- Output shaft and last wheel of a micro servo: 0.18 N m at stall, 83 rpm. z = 0 is the gear deck's top.
- Ball bearing 5 × 8 × 2, inner ring 5.8 outside, at z = 7.9 to 9.9; takes a pull on the shaft.
- Bush, bore 1.5, z = -2 to 0. A loose gear, bore 1.5 with 0.15 chamfers at its ends, turns on the shaft between z = 0.05 and 3.45.
- Position sensor: D-hole 1.44 across, flat 0.43 from the axis, between z = -2.7 and -6.3.
- Driven by an 8-tooth pinion, module 0.3, pressure angle 20 degrees, profile shift +0.4, 5.7 mm away, teeth from z = 3.2 to 5.9, 45 N.
- Case stops: shoulders from radius 4 to 5.05, z = 5.9 to 7.9, 220 degrees apart; travel between them 190 degrees.
- Stock 21-tooth, 4.8 mm horn with M2 screw, above z = 11.3; up to 18 N sideways.
- 200,000 a year.

One piece does all of this, so no joint has to carry the 0.18 N m. Metal injection moulding forms the 30 teeth, lug and spline together. The piece is then tapped and hardened, and the journal and stem are ground in one holding, which keeps them in line.

The stem is the weakest section. The bush takes 19 N from the mesh and 6 N from the horn, and 25 N × 4.55 mm bends the 1.48 mm stem to about 360 MPa where it meets the wheel. Hardened steel carries that, and a 0.15 mm fillet eases the corner.

The wheel is 2.2 mm wide. A 5.6 mm shoulder above it meets only the bearing's inner ring and passes a pull on. The 4.8 mm spline is smaller than the 5 mm journal, so the bearing slides over it. A lug 30 degrees wide turns the 220-degree gap into 190 degrees of travel. The stem's last 2.5 mm has a flat that turns the sensor.

CAD program (build123d, mm):

```python
"""Output gear. Origin under the wheel, 3.55 above the gear deck's top.

The named levels (DECK_TOP, BEARING_Z and so on) count from the case's bottom, 17.2 below the deck's top.
"""

import math
from build123d import *

COVER_H, MIDDLE_H, TOP_H, TURRET_H = 5.7, 10.8, 6.7, 4.1
LEAD_IN = 0.3
SPIGOT_H = 0.7
LOW_SEAM = COVER_H
HIGH_SEAM = LOW_SEAM + MIDDLE_H
DECK_TOP = HIGH_SEAM + SPIGOT_H
TURRET_TOP = HIGH_SEAM + TOP_H + TURRET_H
CROWN_H = 0.7
ROOF_T = 0.9
CROWN_TOP = TURRET_TOP + CROWN_H
STAGES = [(8, 28, 0.6), (8, 30, 0.6), (9, 29, 1.1), (8, 30, 2.2)]
MODULE, PRESSURE_ANGLE = 0.3, 20
WHEEL = (-0.4, 1.1, 0.5, 0.035)
DEDENDUM = 1.25
END_PLAY = 0.05
WHEEL_GAP = 0.35
RUNNING_GAP = 0.15
THRUST_H = 0.15
WHEEL_Z = [DECK_TOP + THRUST_H + END_PLAY + sum(stage[2] + WHEEL_GAP for stage in STAGES[:k]) for k in range(4)]
SLIP = 0.02
EASE = 0.15
MOUTH = 0.2
BEARING_BORE = 5
BEARING_W = 2
BEARING_Z = CROWN_TOP - ROOF_T - BEARING_W
JOURNAL_LEAD, SHOULDER_D = 0.08, 5.6
BUSH_BORE = 1.5
BUSH_L = 2
BUSH_LEDGE_T = 0.7
BUSH_Z = DECK_TOP - BUSH_L
POT_Z = BUSH_Z - BUSH_LEDGE_T
STEM_D, STEM_FLAT, STEM_END_Z = BUSH_BORE - SLIP, 0.45, POT_Z - 2.5
SPLINE_D, SPLINE_ROOT_D, SPLINE_TEETH, SPLINE_L = 4.8, 4.3, 21, 2.9
HORN_SCREW_D, HORN_CORE_D, HORN_THREAD_L, HORN_CORE_L = 2, 1.6, 4, 5.5
OUTPUT_TOP = CROWN_TOP + SPLINE_L
LUG_R, LUG_ANGLE, LUG_TOP = 4.9, 30, BEARING_Z - RUNNING_GAP  # the stop lug on the output's wheel
UP = (Align.CENTER, Align.CENTER, Align.MIN)
DOWN = (Align.CENTER, Align.CENTER, Align.MAX)


def tip_diameter(teeth, form):
    """Outside diameter of a pinion or wheel."""
    shift, addendum, _, _ = form
    return MODULE * (teeth + 2 * shift + 2 * addendum)


def gear_outline(teeth, form):
    """Involute spur teeth with rounded roots, the first one on +x."""
    shift, _, root_radius, thinning = form
    pressure, pitch_r, step = math.radians(PRESSURE_ANGLE), MODULE * teeth / 2, 2 * math.pi / teeth
    base_r, root_r, tip_r = pitch_r * math.cos(pressure), pitch_r + MODULE * (shift - DEDENDUM), tip_diameter(teeth, form) / 2
    thickness = MODULE * (math.pi / 2 + 2 * shift * math.tan(pressure)) - thinning

    def flank(r, k, side):
        roll = math.acos(min(base_r / r, 1))
        angle = k * step + side * (thickness / 2 / pitch_r + math.tan(pressure) - pressure - math.tan(roll) + roll)
        return r * math.cos(angle), r * math.sin(angle)

    with BuildSketch() as outline:
        with BuildLine():
            for k in range(teeth):
                for side in (-1, 1):
                    ThreePointArc(*[flank(r, k, side) for r in (base_r, 0.6 * base_r + 0.4 * tip_r, tip_r)])
                    Line(flank(root_r, k, side), flank(base_r, k, side))
                RadiusArc(flank(tip_r, k, -1), flank(tip_r, k, 1), -tip_r)
                RadiusArc(flank(root_r, k, 1), flank(root_r, k + 1, -1), -root_r)
        make_face()
        fillet(outline.vertices().group_by(SortBy.DISTANCE)[0], MODULE * root_radius)
    return outline.sketch


def spline_points():
    """Corners of the output's serrations."""
    step = 2 * math.pi / SPLINE_TEETH
    tooth = [(-0.38, SPLINE_ROOT_D), (-0.12, SPLINE_D), (0.12, SPLINE_D), (0.38, SPLINE_ROOT_D)]
    return [(d / 2 * math.cos((k + part) * step), d / 2 * math.sin((k + part) * step)) for k in range(SPLINE_TEETH) for part, d in tooth]


def d_outline(diameter, flat):
    """A circle with one flat, this far from its centre on +x."""
    with BuildSketch() as outline:
        Circle(diameter / 2)
        with Locations((flat, 0)):
            Rectangle(diameter, diameter, align=(Align.MIN, Align.CENTER), mode=Mode.SUBTRACT)
    return outline.sketch


def sector(radius, angle):
    """A slice of a disc, even about +x."""
    with BuildSketch() as outline:
        with BuildLine():
            rim = CenterArc((0, 0), radius, -angle / 2, angle)
            Polyline(rim @ 1, (0, 0), rim @ 0)
        make_face()
    return outline.sketch


_, teeth, width = STAGES[3]
end, flat, shoulder, journal, top = (level - WHEEL_Z[3] for level in (STEM_END_Z, POT_Z, BEARING_Z, CROWN_TOP, OUTPUT_TOP))
with BuildPart() as gear:
    # Stem, with a flat where it lies in the potentiometer, and a fillet under the wheel
    extrude(Pos(0, 0, end) * d_outline(STEM_D, STEM_FLAT), flat - end)
    chamfer(gear.edges().group_by(Axis.Z)[0], LEAD_IN, MOUTH)
    Cylinder(STEM_D / 2, -flat, align=DOWN)
    Cylinder(SHOULDER_D / 2, shoulder, align=UP)
    fillet(gear.edges().filter_by_position(Axis.Z, 0, 0).sort_by(SortBy.RADIUS)[0], EASE)
    # Journal, wheel, stop lug and spline
    Cylinder(BEARING_BORE / 2, journal, align=UP)
    chamfer(gear.edges().sort_by(Axis.Z)[-1], LEAD_IN, JOURNAL_LEAD)
    extrude(gear_outline(teeth, WHEEL), width)
    extrude(Pos(0, 0, width) * sector(LUG_R, LUG_ANGLE), LUG_TOP - WHEEL_Z[3] - width, dir=(0, 0, 1))
    with BuildSketch(Plane.XY.offset(journal - LEAD_IN)):
        Polygon(*spline_points(), align=None)
    extrude(amount=SPLINE_L + LEAD_IN)
    # Lead-in for the horn
    with BuildSketch(Plane.XZ):
        Polygon((SPLINE_D / 2 - LEAD_IN, top), (SPLINE_D / 2 + LEAD_IN, top - 2 * LEAD_IN), (SPLINE_D / 2 + LEAD_IN, top), align=None)
    revolve(axis=Axis.Z, mode=Mode.SUBTRACT)
    # Thread for the horn screw
    with Locations((0, 0, top)):
        Cylinder(HORN_SCREW_D / 2, HORN_THREAD_L, align=DOWN, mode=Mode.SUBTRACT)
        Cylinder(HORN_CORE_D / 2, HORN_CORE_L, align=DOWN, mode=Mode.SUBTRACT)

result = gear.part
```
